- The ring on which the inlet valve of a small four-stroke engine closes. The aluminium head is too soft for that.
- Datum: the combustion chamber's roof, on the valve's axis.
- Head: a pocket 26 mm in diameter and 5 mm deep, open to the chamber. A 20 mm port leads on from its floor.
- Valve: head 24 mm in diameter, with a 45° sealing cone that narrows to 20 mm.
- The valve shuts up to 2,400 times a minute under a 68 N spring. At the gas peak of 3.6 MPa it is pressed on with 1.6 kN.
- The head reaches an estimated 205 °C, and the ring must stay tight in it without any fastener.
- 30,000 a year.

A small round ring that has to be hard and is needed 30,000 times a year suits sintering: the press gives it its shape, and only the outside and the cone are ground after hardening.

**Fit.** The outside is 26.07 mm for a 26 mm pocket. From cold to 205 °C the aluminium grows more than the steel, by about 26 × 185 × 0.000009 = 0.04 mm. So some 0.03 mm of the press fit remains when hot.

**Cone.** It falls at 45° from 24 to 20 mm, like the valve's. Seen along the axis that is 138 mm², so 1.6 kN gives about 12 MPa.

**Bore.** At 20 mm it continues the port without a step.

**Height.** The ring fills the 5 mm pocket and ends level with the chamber's roof.

**Leading edge.** A 0.5 mm chamfer guides it into the pocket. The chamfer ends in a land 0.15 mm wide, because without it the press punch would need a feather edge, which breaks. But the land's square corner stands 0.035 mm beyond the pocket's wall all round: pressed in cold, it would shave the aluminium and spoil the fit. So the head is heated to 200 °C before the ring goes in. Its pocket then opens by about 26 × 180 × 0.0000215 = 0.10 mm, and the cold ring drops in with 0.03 mm to spare. It is held down on the pocket's floor until the cooling head grips it.

The model, in FreeCAD:

```python
"""Inlet seat."""

import FreeCAD as App
import Part
from FreeCAD import Vector

LEAD_IN = 0.5  # chamfer on the ring's leading edge
VALVE_D, THROAT_D = {"inlet": 24, "exhaust": 21}, {"inlet": 20, "exhaust": 18}
VALVE_SEAT_D = {valve: d + 2 for valve, d in VALVE_D.items()}  # 4.5 of metal stands between the seats
VALVE_SEAT_H = 5
VALVE_SEAT_FIT = 0.07  # the head is heated to 200 C to take the cold ring


def spun(profile):
    """A profile (radius, place along the axis) revolved about the Z axis."""
    points = [Vector(r, 0, z) for r, z in profile]
    face = Part.Face(Part.makePolygon(points + points[:1]))
    return face.revolve(Vector(0, 0, 0), Vector(0, 0, 1), 360)


def pressed_edge(r, end):
    """The chamfer of a sintered bush ends in a land, so that the punch has no feather edge."""
    return [(r, end - LEAD_IN), (r - 0.15, end - LEAD_IN), (r - 0.15 - LEAD_IN, end)]


def valve_seat_profile(valve):
    r, rim, throat = (VALVE_SEAT_D[valve] + VALVE_SEAT_FIT) / 2, VALVE_D[valve] / 2, THROAT_D[valve] / 2  # the hot head lets go of 0.04 of the fit
    return [(rim, 0), (r, 0), *pressed_edge(r, VALVE_SEAT_H), (throat, VALVE_SEAT_H), (throat, rim - throat)]


result = spun(valve_seat_profile("inlet"))
Part.show(result)
```
